Lid for a robot's dirt bin, seen through and opened one-handed to 100 degrees. Datum: the middle of the bin's rim, 154 x 94 mm, and the rim's plane. A foam gasket 2 mm thick lies on the rim and should be squeezed by a quarter. At the left, 2 mm pins, 18 mm long, lie 81.5 mm out and 0.5 mm up, held in lugs 6 mm wide at y 22 and -32. At the right a rib 14 mm wide at y 0 stands 1 mm out from the rim's edge, tapers to 0.87 mm and ends 12.1 mm down, as a catch; below it the wall is sunk 4 mm, 26 mm wide, for a fingertip. A carrying handle, 72 mm wide, 36 mm long from its pivots and 4.8 mm thick, folds flat into the lid; its pivots, 3 mm across, lie at y 19, 1.1 mm up, from x 20 to 25 and from -22 to -27. Two clear caps 10 mm wide, welded into the lid's recess at x 19.7 and -21.7, hold them down. A screen frame plugs in below with 2.8 mm pegs at (-64, 0), (64, 0), (0, -33) and (0, 34), and pulls off for washing. The robot's own lid closes 4.3 mm above the rim. The full bin pulls with 12 N. 50,000 a year.

The lid must be clear, tough at a snap latch and flat against a seal, so it is moulded in polycarbonate, 1.8 mm thick. It lies 1.5 mm above the rim, which squeezes the gasket by a quarter.

Each hinge has two cheeks, one on each side of the bin's lug, on an edge thickened by 0.7 mm. Their heels meet the bin's wall at 100 degrees and stop the lid.

The latch is a tongue 16 mm wide and 20 mm long that thins from 1.6 to 1.2 mm. Its barb, 8 mm wide, reaches 0.72 mm under the catch, and a finger draws the tip out with about 8 N, still to be tested. A window above lets the mould form the barb without a slide. It also trims the tongue's inner face above the barb by up to 0.15 mm, since the tongue thins downward and would hold the core fast. It leaves the tongue hanging on two strips, each 5.1 mm wide and 1.8 mm thick, which 8 N at the tip bends with 30 MPa. A barb 12 mm wide, with its wider window, would leave strips of 3.1 mm and 49 MPa, too near polycarbonate's yield of about 60 MPa for a latch in daily use. Sharp corners would raise the stress further, so those of the window and at the tongue's root are rounded by 0.5 mm.

The handle sinks into a recess 4.8 mm deep, with raised beds under its pivots. The handle pulls near the middle, so hinges and latch each take about 6 N of its pull. The gasket adds its push: soft closed-cell foam squeezed by a quarter presses with some 14 to 35 kPa, which on the 2 mm wide rim, 980 mm², makes 14 to 34 N, half of it on the latch. The latch thus holds 13 to 23 N, which its barb bears with less than 5 MPa. Four small bosses grip the screen's pegs in plain 2.72 mm bores. Solid 2.8 mm pegs would keep these stretched with about 40 MPa, and polycarbonate bears only some 14 MPa for long before it cracks. Each peg would also hold with some 170 N, so no hand could pull the screen off for washing. The screen frame's designer is therefore asked to slit the pegs down the middle, 0.8 mm wide and 8 mm deep, into the posts that they stand on, before the frame's mould is made; a frame with solid pegs must not be pressed into this lid. Each half of a slit peg springs in by 0.04 mm and presses with about 0.6 N, which loads the boss with less than 2 MPa and the peg's ABS with some 7 MPa. At a friction of 0.3 the four pegs hold with about 1.5 N, over ten times the frame's weight.

The model, in CadQuery:

```python
"""Bin lid. The origin is the robot's, on the floor; the middle of the bin's rim lies at (-28, 19, 75.5)."""

from math import acos, cos, degrees, radians, sin, tan
import cadquery as cq

DRAFT = 0.6
SEAT_LAND = 2.8
SHUT_OFF = 3.5  # lean of an edge along which cavity and core close on each other
RIB_R = 0.5  # rounds the corners that the latch hangs on
BIN = (-105, 49, -28, 66)
BIN_LID_Z = 77
BIN_PIVOT = (-109.5, 76)
BIN_HINGES = (41, -13)
BIN_PIN = 2
BIN_LID_OPEN = 100
KNUCKLE_W = 18.4
BIN_LATCH_Y = 19
BIN_LATCH_W = 16
BIN_LATCH_END = 57
CATCH_Z = 63.4
BARB_W, LATCH_PLAY = 8, 0.03  # a wider barb needs a wider window, which weakens the strips beside it
MESH_POSTS = [(-92, 19), (36, 19), (-28, -14), (-28, 53)]
HANDLE_X = -29
HANDLE_Y = 38
HANDLE_Z = 76.6
HANDLE_W = 72
HANDLE_L = 36
HANDLE_BAR = 10
RECESS_Z = 74
SIDES = (1, -1)  # right, left


def polar(r, angle, at=(0, 0)):
    return at[0] + r * cos(radians(angle)), at[1] + r * sin(radians(angle))


def lean(length, angle=DRAFT):
    return length * tan(radians(angle))


def pad(x0, x1, y0, y1, z0, z1, r=0, grow=0, angle=DRAFT):
    """A rectangle at z0, drawn to z1; it narrows on the way by the draft angle."""
    outline = cq.Sketch().rect(x1 - x0 + 2 * grow, y1 - y0 + 2 * grow)
    if r:
        outline = outline.vertices().fillet(r)
    return (
        cq.Workplane("XY", origin=((x0 + x1) / 2, (y0 + y1) / 2, z0))
        .placeSketch(outline)
        .extrude(z1 - z0, taper=angle)
    )


def prism(points, y0=-100, y1=100):
    """A side view (x, z), drawn from y0 to y1."""
    return cq.Workplane("XZ", origin=(0, y1, 0)).polyline(points).close().extrude(y1 - y0)


PIVOT_CAPS = [HANDLE_X + s * (HANDLE_W / 2 - HANDLE_BAR - 5.3) for s in SIDES]
HEEL_ANGLE = -BIN_LID_OPEN - degrees(acos((BIN[0] - BIN_PIVOT[0] - 0.9) / 4.6))
HINGE_HEEL = polar(4.6, HEEL_ANGLE, BIN_PIVOT)


def hinge_cheek():
    """A cheek of the bin lid's hinges, drawn long; its heel meets the bin's wall when the lid is open."""
    tangent = degrees(acos((2.7 - 0.9) / 4.6))
    return (
        cq.Workplane("XZ", origin=(0, 100, 0))
        .moveTo(*polar(2.7, HEEL_ANGLE + tangent, BIN_PIVOT))
        .threePointArc(polar(2.7, HEEL_ANGLE + 180, BIN_PIVOT), polar(2.7, HEEL_ANGLE - tangent, BIN_PIVOT))
        .lineTo(*polar(0.9, HEEL_ANGLE - tangent, HINGE_HEEL))
        .threePointArc(polar(0.9, HEEL_ANGLE, HINGE_HEEL), polar(0.9, HEEL_ANGLE + tangent, HINGE_HEEL))
        .close()
        .extrude(200)
    )


def latch_window(outer):
    """The room over the latch's barb, through which it is moulded; its three free sides lean, and its corners are round."""
    top, catch, reach = BIN_LID_Z + 1.8, CATCH_Z - LATCH_PLAY, BARB_W / 2 - lean(BIN_LID_Z - CATCH_Z) + 0.05
    return (
        pad(BIN[1] + 0.1, 100, BIN_LATCH_Y - reach, BIN_LATCH_Y + reach, top, catch,
            grow=lean(top - catch, SHUT_OFF), angle=SHUT_OFF)
        .intersect(pad(0, outer, -100, 100, top, catch, angle=0))
        .edges("not(<Z or >Z)")
        .fillet(RIB_R)
    )


def latch_tongue():
    """The latch's tongue, rounded into the edge that it hangs on. Both are drawn too thick, then cut to one outer face."""
    x, y, half, top = BIN[1], BIN_LATCH_Y, BIN_LATCH_W / 2, BIN_LID_Z + 1.8
    tab = prism([(x + 1.15, BIN_LID_Z), (x + 9, BIN_LID_Z), (x + 9, BIN_LATCH_END), (x + 1.35, BIN_LATCH_END)])
    beyond = prism([(x + 2.76, top + 1), (x + 2.54, BIN_LATCH_END - 1), (x + 10, BIN_LATCH_END - 1), (x + 10, top + 1)])
    root = cq.selectors.BoxSelector(
        (x + 1, y - half - 1, BIN_LID_Z - 0.01), (x + 8, y + half + 1, BIN_LID_Z + 0.01)
    )
    return (
        pad(x, x + 9, y - half - 2, y + half + 2, BIN_LID_Z, top, angle=0)
        .union(tab.intersect(pad(0, 100, y - half, y + half, BIN_LID_Z, BIN_LATCH_END)))
        .edges(root)
        .fillet(RIB_R)
        .cut(beyond)
    )


top = BIN_LID_Z + 1.8
recess = (HANDLE_X - 45, HANDLE_X + 45, HANDLE_Y - HANDLE_L - 4, HANDLE_Y + 10)
lid = (
    pad(*BIN, BIN_LID_Z, top, r=4, grow=0.6, angle=0)
    .union(pad(*recess, BIN_LID_Z, RECESS_Z - 1.8, r=11.8, grow=1.8))
    .cut(pad(*recess, top, RECESS_Z, r=10))
)
for x in PIVOT_CAPS:  # beds of the handle's pivots
    lid = lid.union(pad(x - 4.6, x + 4.6, HANDLE_Y - 1.5, HANDLE_Y + 1.5, RECESS_Z, HANDLE_Z - 1.6, angle=0))
bosses = (
    cq.Workplane("XY", origin=(0, 0, BIN_LID_Z))
    .pushPoints(MESH_POSTS)
    .circle(5.4 / 2)
    .extrude(-SEAT_LAND, taper=DRAFT)
)
bores = (
    cq.Workplane("XY", origin=(0, 0, BIN_LID_Z - SEAT_LAND))
    .pushPoints(MESH_POSTS)
    .circle(2.72 / 2)
    .extrude(SEAT_LAND)
)
lid = lid.union(bosses).cut(bores)  # for slit 2.8 mm pegs; solid ones would crack the bosses

# cheeks of the hinges, on a thickened edge
px, pz = BIN_PIVOT
thick = top + 0.7
edge = [(px + 3.3, BIN_LID_Z), (BIN[0] + 22, BIN_LID_Z), (BIN[0] + 22, top), (BIN[0] + 8, thick), (px + 3.3, thick)]
lid = lid.union(prism(edge, BIN[2] + 4, BIN[3] - 4))
strap = prism([(px + 2.5, pz - 1), (px + 3.3, BIN_LID_Z), (BIN[0], BIN_LID_Z), (BIN[0], thick), (px + 1, thick), (px - 1.5, pz + 2.2)])
cheek = hinge_cheek().union(strap)
for y in BIN_HINGES:
    for s in SIDES:
        y0, y1 = sorted((y + s * 3.2, y + s * KNUCKLE_W / 2))
        # drafted both ways from the parting
        span = pad(-200, 0, y0, y1, BIN_LID_Z, BIN_LID_Z + 8).union(pad(-200, 0, y0, y1, BIN_LID_Z, BIN_LID_Z - 8))
        lid = lid.union(cheek.intersect(span))
lid = lid.cut(cq.Workplane("XZ", origin=(0, 100, 0)).moveTo(px, pz).circle((BIN_PIN + 0.2) / 2).extrude(200))

# the latch: its barb is moulded through a window, and a finger draws its tab out with 8 N
x, y, reach, catch = BIN[1], BIN_LATCH_Y, BARB_W / 2, CATCH_Z - LATCH_PLAY
lid = lid.union(latch_tongue())
lid = lid.cut(latch_window(x + 1.3))  # it trims the tongue too, so that the mould's core draws out
barb = prism([(x + 1.6, catch), (x + 0.15, catch), (x + 0.15, catch - 0.5), (x + 1.6, catch - 3.2)])
lid = lid.union(barb.intersect(pad(0, 100, y - reach, y + reach, BIN_LID_Z, BIN_LATCH_END)))

result = lid
```
